This part closes the back of a small walking robot's chest, over a control board and servos that need cooling air. Heights are from the pelvis's underside, and widths from the centreline. The cover matches the front panel: 103 mm wide, from −9 to 89 mm high, with corners cut by about 11 mm and a top edge 81 mm wide. Behind it are M2.5 threads at ±20.5 and ±34.3 mm, 74.5 mm high, and at ±39 mm, 7 mm high. The lower two are in the pelvis's rear flange, a solid strip 99 mm wide that lies flat against the cover from 0 to 12 mm high. A snap-in rocker switch needs a 19.2 × 13 mm opening and must sit between two frames 22.6 mm apart, which span heights of 64.5 to 84.5 mm. A six-way plug, 7.6 × 5.1 mm, passes through at the centre, 45.5 mm high. The robot falls on its back indoors. One is needed a year.

Everything this cover meets lies in one plane, so it needs no bends. I cut it by laser from 1.2 mm 5052 aluminium and paint it white; for one a year there is no tool to pay for. The switch opening is centred 75 mm high, where its ±9.6 mm fits between the frames at ±11.3 mm. The plug's window is 9.6 × 7.1 mm, which leaves 1 mm all round. Six 2.9 mm holes give M2.5 screws 0.4 mm of play to find their threads. For cooling there are fourteen 12 mm holes, 14 × 113 = 1,580 mm² in all. Their columns are 15 mm apart, which leaves 3 mm of metal between neighbours. The place just below the plug's window has no vent, because a hole there would break into the window. The lowest row is centred 21 mm high, clear of the pelvis's flange. Five more vents centred 5 mm high would be shut by that flange, and the outer two would leave only 1.8 mm of metal beside the lower screw holes.

The part in FreeCAD (millimetres):

```python
"""Back cover."""

import FreeCAD as App
import Part
from FreeCAD import Vector

T = 1.2  # all brackets and covers
BEND = 1.2  # inside radius
CORNER = 2
M25_CLEAR = 2.9
CHEST_W, CHEST_D, CHEST_H, CHEST_CUT = 103, 64, 98, 11
ROOF = 89
PELVIS_SCREWS = [(x, 7) for x in (-39, 39)]
SHOULDER_Z = ROOF - 14.5
CHEST_SCREWS_X = (20.5, 34.3)
LOW_POST, HIGH_POST = 10, 25
TRAY_Z = T + LOW_POST
BOARD_T = 1.6
GUARD_Z = TRAY_Z + T + HIGH_POST  # underside of a plate below the control board
GUARD_T = 1.6
GUARD_BOSS_H = 2.4
BOARD_Z = GUARD_Z + GUARD_T + GUARD_BOSS_H
DECK = BOARD_Z + BOARD_T
PITCH = 2.54
SWITCH_CUT, SWITCH_Z = (19.2, 13), ROOF - 14  # cut-out of a 21 x 15 rocker switch
CARTRIDGE_WAYS = 3
CARTRIDGE_Z = DECK + PITCH
VENT_D = 12
VENTS = [(x, z) for x in (-30, -15, 0, 15, 30) for z in (21, 38, 59) if (x, z) != (0, 38)]  # all above the pelvis's flange


def holes(y, d, centres):
    """Round holes of one size."""
    return [Part.makeCylinder(d / 2, T, Vector(x, y - T, z), Vector(0, 1, 0)) for x, z in centres]


def opening(y, width, height, z):
    """Rectangular opening on the centre line."""
    return Part.makeBox(width, T, height, Vector(-width / 2, y - T, z - height / 2))


def fillet_corners(plate, radius, top):
    """Round the corners of a plate that lie below a height."""
    edges = [e for e in plate.Edges if e.BoundBox.YLength > T / 2 and e.CenterOfMass.z < top]
    return plate.makeFillet(radius, edges)


def chest_outline(y):
    """Octagon of the chest's front and back."""
    x, top, low = CHEST_W / 2, ROOF - BEND - T, ROOF - CHEST_H
    half = [(x - CHEST_CUT, low), (x, low + CHEST_CUT), (x, ROOF - CHEST_CUT - 1), (x - CHEST_CUT, top), (x - CHEST_CUT, ROOF)]
    points = [Vector(u, y, v) for u, v in half + [(-u, v) for u, v in reversed(half)]]
    return Part.Face(Part.makePolygon(points + points[:1]))


CHEST_SCREWS = [(s * x, SHOULDER_Z) for s in (-1, 1) for x in CHEST_SCREWS_X] + PELVIS_SCREWS

cover = chest_outline(CHEST_D / 2).extrude(Vector(0, -T, 0))
cover = fillet_corners(cover, CORNER, ROOF - BEND - T - 1)
cover = cover.cut(holes(CHEST_D / 2, M25_CLEAR, CHEST_SCREWS))
cover = cover.cut(holes(CHEST_D / 2, VENT_D, VENTS))

# switch and cartridge
switch = opening(CHEST_D / 2, *SWITCH_CUT, SWITCH_Z)
cartridge = opening(CHEST_D / 2, CARTRIDGE_WAYS * PITCH + 2, 2 * PITCH + 2, CARTRIDGE_Z)
cartridge = fillet_corners(cartridge, 1, ROOF)
cover = cover.cut([switch, cartridge])

result = cover
Part.show(result)
```
